Design an upright plate that carries one end of a side clamp for pallet skids. It stands on a frame tube 60 mm wide. Datum: the tube's top face and the plate's middle.

- Two sliding rods, 30 mm in diameter, pass through 45 mm above the tube, 315 mm to each side of the middle.
- On the inner face, each rod runs in a bearing block 80 x 80 mm, held by two M8 screws 28 mm either side of the rod's axis.
- On the outer face, midway between the rods and at the same height, sits an ISO 15552 air cylinder of 40 mm bore: 35 mm pilot, four M6 screws on a 38 mm square.

The cylinder pulls or pushes with up to 750 N. Hands come near it when the clamp is reset. Build rate: 20 a year.

One plate holds rods and cylinder, so their spacing is set within one piece and not by welding. It is 10 mm S235, laser cut, then drilled in a jig and welded along its foot to the tube.

It is 750 mm long and 85 mm high. The bearing blocks end 355 mm from the middle, leaving 20 mm at each end; their tops are flush with the plate's.

The rod holes are 32 mm, so only the bearing blocks guide. The pilot hole is 35.4 mm and centres the cylinder, with 6.6 mm holes for its screws. The M8 holes are 9 mm, so the blocks can be aligned on the rods before tightening.

The cylinder's 750 N at 45 mm gives 34 Nm at the foot. If only 120 mm of plate took it, stress would be 17 MPa. The outline is chamfered 0.5 mm for hands.

The model, in build123d:

```python
"""Far rod plate. x runs along the tube and y up; the origin is midway between the rods' axes, 45 above the tube's top, on the inner face."""

from build123d import *

SIDES = (-1, 1)
CLEAR = {4: 4.5, 5: 5.5, 6: 6.6, 8: 9, 10: 11, 12: 13.5, 16: 17.5, 20: 22}
EDGE_BREAK = 0.5  # ground on the long cut edges that a hand meets
BED_TOP = 995
FRAME_TUBE = (60, 100, 4)
FRAME_TOP = BED_TOP + FRAME_TUBE[1]
RODS_Y = (-1600, -2230)
RODS_Z = 1140
CROSS_ROD = 30
RODS_HALF = (RODS_Y[0] - RODS_Y[1]) / 2
ROD_PLATE = (750, 85, 10)
BLOCK_SCREWS = (-28, 28)
BORE_40 = (40, 54, 38, 105, 16, 30, 12, 24, 35)


def outline(*corners):
    """A sketch through corners (x, y), or (x, y, radius) where the corner is rounded."""
    points = [c[:2] for c in corners]
    if sum(a[0] * b[1] - a[1] * b[0] for a, b in zip(points, points[1:] + points[:1])) < 0:
        points.reverse()
    with BuildSketch() as sketch:
        Polygon(*points, align=None)
        for x, y, radius in (c for c in corners if len(c) == 3):
            fillet(sketch.vertices().sort_by_distance((x, y, 0))[0], radius)
    return sketch.sketch


def rectangle(x0, x1, y0, y1, radius=None):
    return outline(*[(x, y, radius) if radius else (x, y) for x, y in ((x0, y0), (x1, y0), (x1, y1), (x0, y1))])


def holes(diameter, spots):
    with Locations(*spots):
        Hole(diameter / 2)


def break_edges(plate):
    """Chamfers a flat plate's outline on both faces."""
    faces = plate.faces().filter_by(Plane.XY).sort_by(Axis.Z)
    chamfer(faces[0].outer_wire().edges() + faces[-1].outer_wire().edges(), EDGE_BREAK)


def square(pitch):
    return [(x * pitch / 2, y * pitch / 2) for x in SIDES for y in SIDES]


def rod_plate():
    extrude(rectangle(-ROD_PLATE[0] / 2, ROD_PLATE[0] / 2, FRAME_TOP - RODS_Z, FRAME_TOP + ROD_PLATE[1] - RODS_Z, 3), ROD_PLATE[2])
    holes(CLEAR[8], [(s * RODS_HALF + y, 0) for s in SIDES for y in BLOCK_SCREWS])
    holes(CROSS_ROD + 2, [(s * RODS_HALF, 0) for s in SIDES])


def cylinder_seat(kind):
    """The pilot and four screw holes for an ISO 15552 cylinder's nose."""
    holes(kind[8] + 0.4, [(0, 0)])
    holes(CLEAR[6], square(kind[2]))


with BuildPart() as plate:
    rod_plate()
    break_edges(plate)
    cylinder_seat(BORE_40)

result = plate.part
```
